We need the flange between a robot's roll reducer and its hollow forearm. Datum: the reducer's output face, z toward the forearm, in mm.

The reducer's output is 150 across, stands out enough to centre on, and has eight M10 threads on a 96 circle. The forearm begins at z 22. It has a flange of 174, a centring bore of 120 × 5, and eight M8 screws on a 152 circle that come from its own side. Inside, a radius of 54 is free.

Both screw circles straddle the x axis. On +x of its circle each neighbour also has a hole for a 6 × 16 locating pin, half of which goes into our flange. To set the encoder, a flat gauge needs a slot in the flange's edge on +y, 6 wide and 4 deep from z 22.

A fast 25 mm shaft runs through the middle. It needs a 25 × 40 × 7 seal against the reducer's grease, and a 6005 bearing (47 × 12) that may slide 0.5 each way as the arm warms up.

Tilt is 940 N m with the arm stretched, 2,600 in a hard stop; peak twist is 920. 300 a year.

Every centring fit here is round and on one axis, so the flange is turned. The screw holes, the two pin holes and the gauge's slot are machined afterwards. C45 lets the M8 threads and the bearing seat sit directly in the part.

It is 174 mm across and 22 mm thick between the two faces. A rim reaches 3 mm back over the reducer's output and centres on it. In front, a 4 mm step enters the forearm's bore.

The M10 heads are sunk, with 15 mm of steel under them, because the forearm covers them. In a hard stop the worst one is pulled with 4 × 2,600 / (8 × 0.096) = 13.5 kN. The forearm's screws lie outside them in through threads.

Seal and bearing share the centre. The bearing needs more depth than the flange has, so a boss of 62 mm carries its seat on to z 31.5. A shoulder on one side and a circlip on the other leave the bearing its 0.5 mm each way.

The model, in build123d:

```python
"""Forearm adapter."""

import math
from typing import NamedTuple
from build123d import *

FIT = 0.03  # play of a pilot in its bore, off the pilot
SLIDE = 0.02  # play of a floating bearing in its seat
POINT = math.tan(math.radians(20))  # height of a 140 degree drill point, a radius
PITCH = {3: 0.5, 4: 0.7, 5: 0.8, 6: 1, 8: 1.25, 10: 1.5, 12: 1.75, 16: 2, 20: 2.5}
CLEAR = {3: 3.4, 4: 4.5, 5: 5.5, 6: 6.6, 8: 9, 10: 11, 12: 13.5, 16: 17.5, 20: 22}
HEAD = {3: 5.5, 4: 7, 5: 8.5, 6: 10, 8: 13, 10: 16, 12: 18, 16: 24, 20: 30}  # ISO 4762
BEARING = {"608": (8, 22, 7), "6001": (12, 28, 8), "6005": (25, 47, 12), "6010": (50, 80, 16), "6812": (60, 78, 10)}
DOWEL_L = {6: 16, 8: 16, 10: 20}  # ISO 2338
NOTCH_W, NOTCH_DEPTH = 6, 4


def up(x=0, y=0, z=0):
    return Plane((x, y, z), (1, 0, 0), (0, 0, 1))


def down(x=0, y=0, z=0):
    return Plane((x, y, z), (1, 0, 0), (0, 0, -1))


def polar(r, angle):
    return r * math.cos(math.radians(angle)), r * math.sin(math.radians(angle))


def circle(d, count, start=None):
    """A bolt circle; it straddles the x axis unless a start angle is given."""
    return tuple(polar(d / 2, (180 / count if start is None else start) + k * 360 / count) for k in range(count))


def belt_arcs(wheels):
    """Start, middle and end of the belt's arc on each wheel."""
    normals = [math.atan2(b[1] - a[1], b[0] - a[0]) - math.acos((a[2] - b[2]) / math.dist(a[:2], b[:2])) for a, b in zip(wheels, wheels[1:] + wheels[:1])]
    arcs = []
    for (x, y, r), start, end in zip(wheels, normals[-1:] + normals[:-1], normals):
        sweep = (end - start) % math.tau if r > 0 else -((start - end) % math.tau)
        arcs.append([(x + r * math.cos(start + sweep * f), y + r * math.sin(start + sweep * f)) for f in (0, 0.5, 1)])
    return arcs


def outline(wheels):
    if len(wheels) == 1:
        return Face(Wire.make_circle(wheels[0][2], up(*wheels[0][:2])))
    arcs, edges = belt_arcs(wheels), []
    for arc, following in zip(arcs, arcs[1:] + arcs[:1]):
        edges.append(Edge.make_three_point_arc(*arc))
        if math.dist(arc[2], following[0]) > 1e-4:
            edges.append(Edge.make_line(arc[2], following[0]))
    return Face(Wire(edges))


def polygon(points):
    """A face through points (x, y), or (x, y, r) for a rounded corner."""
    face = Face(Wire.make_polygon([p[:2] for p in points]))
    for x, y, r in (p for p in points if len(p) > 2):
        face = face.fillet_2d(r, [face.vertices().sort_by_distance((x, y, 0))[0]])
    return face


def spun(points, on=Plane.XY):
    """A profile (radius, height) turned about the normal of a plane."""
    return Solid.revolve(Plane.XZ * polygon(points), 360, Axis.Z).moved(on.location)


def sleeve(bore, d, z0, z1, on=Plane.XY):
    return spun([(bore / 2, z0), (d / 2, z0), (d / 2, z1), (bore / 2, z1)], on)


def prism(wheels, z0, z1, on=Plane.XY):
    return Solid.extrude(outline(wheels), (0, 0, z1 - z0)).moved(on.location * Pos(0, 0, z0))


class Seat(NamedTuple):
    """A round face or bore, from `above` its plane to `depth` below. lead: chamfer of a fit."""
    name: str
    on: Plane
    d: float
    depth: float = 0
    above: float = 0
    lead: float = 0

    def solids(self):
        r, c = self.d / 2, self.lead
        mouth = [(r, -c), (r + c, 0), (0, 0)] if c else [(r, self.above), (0, self.above)]
        return [spun([(0, -self.depth), (r, -self.depth), *mouth], self.on)]


class Pad(NamedTuple):
    """A face, pocket or window inside an outline."""
    name: str
    on: Plane
    wheels: tuple
    depth: float = 0
    above: float = 0

    def solids(self):
        return [prism(self.wheels, -self.depth, self.above, self.on)]


class Holes(NamedTuple):
    """kind: drill, ream, spot (flat bottom) or tap (depth is the full thread; the core hole goes three pitches further)."""
    name: str
    on: Plane
    spots: tuple
    d: float
    depth: float
    kind: str = "drill"
    above: float = 0
    fine: float = 0

    @property
    def pitch(self):
        return self.fine or PITCH[self.d]

    @property
    def core(self):
        return round(self.d - self.pitch + 0.001, 1) if self.kind == "tap" else self.d

    @property
    def drilled(self):
        return self.depth + (3 * self.pitch if self.kind == "tap" else 0)

    def places(self, lift=0):
        return [self.on.location * Pos(x, y, lift) for x, y in self.spots]

    def solids(self):
        r, core = self.d / 2, self.core / 2
        step = [(core, -self.depth), (r, -self.depth)] if self.kind == "tap" else []
        tip = 0 if self.kind == "spot" else core * POINT
        hole = spun([(0, -self.drilled - tip), (core, -self.drilled), *step, (r, self.above), (0, self.above)])
        return [hole.moved(at) for at in self.places()]


def tapped(name, on, spots, d, depth, **more):
    return Holes(name, on, spots, d, depth, "tap", **more)


def passing(name, on, spots, screw, depth, **more):
    return Holes(name, on, spots, CLEAR[screw], depth + 0.5, **more)


def head_seats(name, on, spots, screw, above):
    """Counterbores or spot faces whose floor is the plane."""
    return Holes(name, on, spots, HEAD[screw] + (1 if screw < 8 else 2), 0, "spot", above)


def dowel_holes(name, on, spots, d):
    """Blind, for half a dowel and the reamer's lead."""
    return Holes(name, on, spots, d, DOWEL_L[d] / 2 + 2, "ream")


def zero_notch(on, angle, r0, r1, above=0):
    """A radial slot. With an axis at zero a flat gauge slips into the slots of both its links, and the encoder is set."""
    return Pad("zero notch", on, tuple((*polar(r, angle), NOTCH_W / 2) for r in (r0, r1)), NOTCH_DEPTH, above)


def machine(features):
    """Cuts the features from the part that is being built."""
    for feature in features:
        add(feature.solids(), mode=Mode.SUBTRACT)


class Reducer(NamedTuple):
    """Two-stage cycloidal reducer with its own main bearings and output seal. z runs from the spigot's end toward the flange."""
    spigot: float
    seat: float  # where the flange begins
    flange_d: float
    flange_t: float
    length: float
    case_pcd: float
    case_count: int
    case_screw: float
    carrier_d: float
    face: float  # the carrier's output face
    carrier_pcd: float
    carrier_count: int
    carrier_screw: float
    bore: float
    cord: float
    dowel: float
    shear_pins: float = 0  # two dowels of this size take the places of two carrier screws

    @property
    def case_spots(self):
        return circle(self.case_pcd, self.case_count)

    @property
    def carrier_spots(self):
        if self.shear_pins:
            return tuple(p for p in circle(self.carrier_pcd, self.carrier_count + 2, 0) if abs(p[1]) > 1)
        return circle(self.carrier_pcd, self.carrier_count)

    def case_dowel(self, on):
        return dowel_holes("case dowel", on, circle(self.case_pcd, 1, 0), self.dowel)

    def carrier_dowel(self, on):
        return dowel_holes("carrier dowel", on, circle(self.carrier_pcd, 2 if self.shear_pins else 1, 0), self.shear_pins or self.dowel)

    @property
    def carrier_taps(self):
        return tapped("carrier", up(z=self.face), self.carrier_spots, self.carrier_screw, 2 * self.carrier_screw)

    @property
    def o_ring(self):
        return round(self.spigot - 1.6 * self.cord, 1), self.cord

    @property
    def o_ring_z(self):
        return self.seat / 2

    @property
    def rise(self):
        """From the case's seat to the carrier's face."""
        return self.face - self.seat


J4_RV = Reducer(182, 22, 222, 18, 54, 204, 8, 8, 150, 64, 96, 8, 10, 49, 2, 6)  # its bearings carry the whole forearm: 1764 N m of tilt, 3528 N m for a moment


def turned(outside, inside=(), features=()):
    """A lathe piece from its outer and inner profile, both with z rising."""
    axis = ((0, outside[0][1]), (0, outside[-1][1]))
    with BuildPart() as piece:
        with BuildSketch(Plane.XZ):
            add(polygon([*outside, *(inside or axis)[::-1]]))
        revolve(axis=Axis.Z)
        machine(features)
    return piece.part


def lead_in(bore, z0, z1, c=0.5):
    """A through bore with a chamfer at each end."""
    return (bore / 2 + c, z0), (bore / 2, z0 + c), (bore / 2, z1 - c), (bore / 2 + c, z1)


TUBE_BEARING_D, TUBE_BEARING_W = BEARING["6005"][1:]
TUBE_SEAL_D, TUBE_SEAL_W, TUBE_WAY = 40, 7, 34  # the shaft's lip seal, and the free way round the shaft


def tube_seal_seat(on):
    return Seat("tube seal", on, TUBE_SEAL_D, TUBE_SEAL_W + 1, lead=0.5)


ADAPTER_R, ADAPTER_T, ADAPTER_SINK, ADAPTER_PILOT = 87, 22, 3, 112
ROOT_SPOTS = circle(152, 8)
ADAPTER_TAPS = tapped("forearm screws", up(z=ADAPTER_T), ROOT_SPOTS, 8, ADAPTER_T + ADAPTER_SINK + 0.5)
ADAPTER_HEADS = head_seats("carrier screw heads", up(z=ADAPTER_T - 7), J4_RV.carrier_spots, 10, 11)
ADAPTER_HOLES = passing("carrier screws", up(z=ADAPTER_T + 4), J4_RV.carrier_spots, 10, ADAPTER_T + 4)
ROOT_DOWEL = dowel_holes("root dowel", up(z=ADAPTER_T), circle(152, 1, 0), 6)
ADAPTER_DOWEL, ADAPTER_NOTCH = J4_RV.carrier_dowel(down()), zero_notch(up(z=ADAPTER_T), 90, 78, ADAPTER_R + 1)
ADAPTER_CUTS = [ADAPTER_HEADS, ADAPTER_HOLES, ADAPTER_TAPS, ROOT_DOWEL, ADAPTER_DOWEL, ADAPTER_NOTCH]
MID_BEARING_Z, ADAPTER_SEAL_SEAT = ADAPTER_T + 3 - TUBE_BEARING_W, tube_seal_seat(down())
MID_FLOAT = 0.5  # of the shaft's bearing each way, between a shoulder and a circlip
BORE_GROOVE_D = 49.5
BORE_GROOVE_W = 1.85
BORE_CLIP_Z = MID_BEARING_Z + TUBE_BEARING_W + MID_FLOAT
ADAPTER_BOSS_R, ADAPTER_BOSS_Z = 31, BORE_CLIP_Z + 6
ADAPTER_OUTSIDE = ((ADAPTER_R - 1, -ADAPTER_SINK), (ADAPTER_R, 1 - ADAPTER_SINK), (ADAPTER_R, ADAPTER_T - 1), (ADAPTER_R - 1, ADAPTER_T), ((ADAPTER_PILOT + 8 - FIT) / 2, ADAPTER_T), ((ADAPTER_PILOT + 8 - FIT) / 2, ADAPTER_T + 3.5), ((ADAPTER_PILOT + 8 - FIT) / 2 - 0.5, ADAPTER_T + 4),
                   (ADAPTER_BOSS_R, ADAPTER_T + 4), (ADAPTER_BOSS_R, ADAPTER_BOSS_Z - 1), (ADAPTER_BOSS_R - 1, ADAPTER_BOSS_Z))
ADAPTER_INSIDE = ((J4_RV.carrier_d / 2 + 0.5, -ADAPTER_SINK), (J4_RV.carrier_d / 2, 0.5 - ADAPTER_SINK), (J4_RV.carrier_d / 2, 0), *lead_in(TUBE_SEAL_D, 0, ADAPTER_SEAL_SEAT.depth + 0.5)[:3],
                  (TUBE_WAY / 2, ADAPTER_SEAL_SEAT.depth), (TUBE_WAY / 2, MID_BEARING_Z - MID_FLOAT), *lead_in(TUBE_BEARING_D + SLIDE, MID_BEARING_Z - MID_FLOAT - 0.5, ADAPTER_BOSS_Z)[1:])

with BuildPart() as adapter:
    add(turned(ADAPTER_OUTSIDE, ADAPTER_INSIDE, ADAPTER_CUTS))
    add(sleeve(TUBE_WAY, BORE_GROOVE_D, BORE_CLIP_Z, BORE_CLIP_Z + BORE_GROOVE_W), mode=Mode.SUBTRACT)

result = adapter.part
```
